Heights here count up from the mouth of a 50 mL syringe barrel, which this reusable, hand-turned holder hangs in a pipette under 60 N and up to 0.5 N m. The pipette grips a crown 22.4 mm across, from 25.3 to 28.3 mm, with seven equally spaced arched lugs 24.2 mm across and 4.2 mm high, above a 20 mm neck free for 15 mm; the barrel's mouth offers a flat face from 36.5 to 41.5 mm diameter; a polypropylene locking ring, 49.2 mm outside and 46.1 mm inside, reaches from −6.7 mm to 0, with a 49.6 mm band from −5.3 to −3.9 mm for fixing. A piston rod with 11.8 mm wings and a 12.4 mm disc passes through and must stay near the axis, and the holder is autoclaved at 121 °C; one serves 25 of the 500,000 syringes made yearly, so 20,000 are needed.

Polypropylene stands 121 °C and welds to the locking ring, and injection moulding suits so many small features at 20,000 a year. Two slides form the neck under the crown; the inside steps so that it has no undercut.

The lower rim is 51.8 mm across, which leaves 1.0 to 1.3 mm of wall around the locking ring. Twenty-four half-round ribs stand 0.5 mm proud for a gloved grip. The ring's top meets a shoulder level with the barrel's mouth, and a ridge, 1.1 mm thick at its foot and starting at 37.3 mm diameter, bears on the mouth itself.

A conical shoulder, 2 mm thick, leads to the neck. The neck's bore is 15.5 mm, opened to 17 mm through the crown. The neck's wall is thinnest just under the crown, about 1.5 mm, where 60 N on 90 mm² gives 0.7 MPa.

A funnel leads the rod into a 12.8 mm guide, 0.2 mm a side clear of the disc and 0.4 mm clear of the wings' corners.

The part in CadQuery (millimetres):

```python
"""Adapter. Here z counts up from the syringe's outlet, so the barrel's mouth, the brief's zero, lies at MOUTH_Z."""

from math import radians, tan
import cadquery as cq

DRAFT_ANGLE = 1
DRAFT = tan(radians(DRAFT_ANGLE))
ROOT_R = 0.5  # inside corners
MOUTH_Z = 116.5
LUG_D = 45.5
DISC_D = 12.4
RING_D, RING_Z, RING_TOP, RING_R = 51.8, 109.8, 120.2, 2.2
RIM_STEP_D, RIM_STEP_H, RIM_R = 49.8, 0.8, 0.3
GRIPS, GRIP_R, GRIP_H, GRIP_BEVEL, GRIP_TOP = 24, 1.1, 0.5, 0.6, 118.3
NECK_D, NECK_Z, NECK_R, NECK_BORE = 20.0, 124.5, 2.0, 15.5
ROOF_T = 2.0
COUNTERBORE_D, COUNTERBORE_H = 17.0, 6.0
CROWN_D, CROWN_Z, CROWN_H = 22.4, 141.8, 3.0  # for the socket of a repeater pipette; its face is plain
CROWN_TOP = CROWN_Z + CROWN_H
TEETH, TOOTH_D, TOOTH_W, TOOTH_H, TOOTH_FLANK, TOOTH_AT = 7, 24.2, 8.2, 4.2, 1.4, 12
SEAT_D, SEAT_T = 37.2, 1.2  # the ridge on which the barrel's mouth bears
GUIDE_D, GUIDE_Z, GUIDE_H, FUNNEL_D = DISC_D + 0.4, 124.8, 0.8, 19.0  # centres the rod for the pipette's jaws
INSERT_D = 49.2
INSERT_BORE = LUG_D + 0.6
ENTRY_Z = 111.2


def roof_z(d):
    """Height of the underside of the adapter's shoulder at diameter d."""
    return RING_TOP - ROOF_T + (NECK_Z - RING_TOP) * (RING_D - d) / (RING_D - NECK_D)


def corner(d, z):
    """The corner of a half section that lies at diameter d and height z."""
    return cq.selectors.NearestToPointSelector((d / 2, z, 0))


def insert_top():
    """The face on which the bayonet ring is welded home, as (radius, height)."""
    taper = (MOUTH_Z - ENTRY_Z) * DRAFT
    return [(INSERT_D / 2 - taper, MOUTH_Z), (INSERT_BORE / 2 + taper, MOUTH_Z)]


def adapter_inside():
    """Rim, seat of the bayonet ring, ridge for the barrel, funnel, rod guide and neck, as (radius, height)."""
    def roof(r):
        return r, roof_z(2 * r)

    seat_r, taper = SEAT_D / 2, (roof_z(SEAT_D) - MOUTH_Z) * DRAFT
    neck_z, waist_z = GUIDE_Z + 2 * GUIDE_H, CROWN_TOP - COUNTERBORE_H
    return [(RIM_STEP_D / 2, RING_Z), (RIM_STEP_D / 2, RING_Z + RIM_STEP_H), (INSERT_D / 2, ENTRY_Z), *insert_top(),
            roof(INSERT_BORE / 2), roof(seat_r + SEAT_T), (seat_r + SEAT_T - taper, MOUTH_Z), (seat_r + taper, MOUTH_Z),
            roof(seat_r), roof(FUNNEL_D / 2), (GUIDE_D / 2, GUIDE_Z), (GUIDE_D / 2, GUIDE_Z + GUIDE_H),
            (NECK_BORE / 2 - (waist_z - neck_z) * DRAFT, neck_z), (NECK_BORE / 2, waist_z)]


def grip_rib():
    """A half-round rib of the grip ring, about its own axis."""
    foot, dome = RING_Z + RIM_STEP_H, GRIP_TOP - GRIP_R
    r = GRIP_R - (dome - foot) * DRAFT
    section = (
        cq.Sketch()
        .polygon([(0, foot - GRIP_BEVEL), (GRIP_R - GRIP_BEVEL, foot - GRIP_BEVEL), (GRIP_R, foot),
                  (r, GRIP_TOP), (0, GRIP_TOP), (0, foot - GRIP_BEVEL)])
        .vertices(corner(2 * r, GRIP_TOP)).fillet(GRIP_BEVEL)
        .reset()
    )
    return (
        cq.Workplane("XZ")
        .placeSketch(section)
        .revolve(180, (0, 0, 0), (0, 1, 0))
        .rotate((0, 0, 0), (0, 0, 1), -90)
    )


def crown_tooth():
    """An arched lug that steers the crown into the pipette's socket."""
    half, top = TOOTH_W / 2, CROWN_Z + TOOTH_H
    left, right = [(side * (half - TOOTH_FLANK * DRAFT), CROWN_Z + TOOTH_FLANK) for side in (-1, 1)]
    sleeve = (
        cq.Workplane("XZ")
        .polyline([(-CROWN_D / 2, CROWN_Z), (-TOOTH_D / 2, CROWN_Z),
                   (-TOOTH_D / 2 + 2 * TOOTH_H * DRAFT, CROWN_Z + 2 * TOOTH_H), (-CROWN_D / 2, CROWN_Z + 2 * TOOTH_H)])
        .close()
        .revolve(360, (0, 0, 0), (0, 1, 0))
    )
    return (
        cq.Workplane("YZ")
        .moveTo(*left)
        .lineTo(-half, CROWN_Z)
        .lineTo(half, CROWN_Z)
        .lineTo(*right)
        .threePointArc((0, top), left)
        .close()
        .extrude(TOOTH_D)
        .intersect(sleeve)
    )


step_z, waist_z = RING_Z + RIM_STEP_H, CROWN_TOP - COUNTERBORE_H
outline = [(RING_D / 2, RING_Z), (RING_D / 2, step_z), (RING_D / 2 - (RING_TOP - step_z) * DRAFT, RING_TOP),
           (NECK_D / 2, NECK_Z), (NECK_D / 2, CROWN_Z), (CROWN_D / 2, CROWN_Z), (CROWN_D / 2, CROWN_TOP),
           (COUNTERBORE_D / 2, CROWN_TOP), (COUNTERBORE_D / 2 - COUNTERBORE_H * DRAFT, waist_z),
           *reversed(adapter_inside())]
section = (
    cq.Sketch()
    .polygon([*outline, outline[0]])
    .vertices(corner(RING_D, RING_Z) + corner(COUNTERBORE_D, CROWN_TOP)).fillet(RIM_R)
    .reset()
    .vertices(corner(RING_D, RING_TOP)).fillet(RING_R)
    .reset()
    .vertices(corner(NECK_D, NECK_Z) + corner(FUNNEL_D, roof_z(FUNNEL_D))).fillet(NECK_R)
    .reset()
    .vertices(corner(INSERT_BORE, roof_z(INSERT_BORE))
              + corner(SEAT_D + 2 * SEAT_T, roof_z(SEAT_D + 2 * SEAT_T))
              + corner(SEAT_D, roof_z(SEAT_D))).fillet(ROOT_R)
    .reset()
)
rib, tooth = grip_rib().val(), crown_tooth().val()
ribs = (
    cq.Workplane("XY")
    .polarArray(RING_D / 2 + GRIP_H - GRIP_R, 0, 360, GRIPS)
    .eachpoint(lambda loc: rib.moved(loc))
)
teeth = (
    cq.Workplane("XY")
    .polarArray(0, TOOTH_AT, 360, TEETH)
    .eachpoint(lambda loc: tooth.moved(loc))
)

result = (
    cq.Workplane("XZ")
    .placeSketch(section)
    .revolve(360, (0, 0, 0), (0, 1, 0))
    .union(ribs)
    .union(teeth)
)
```
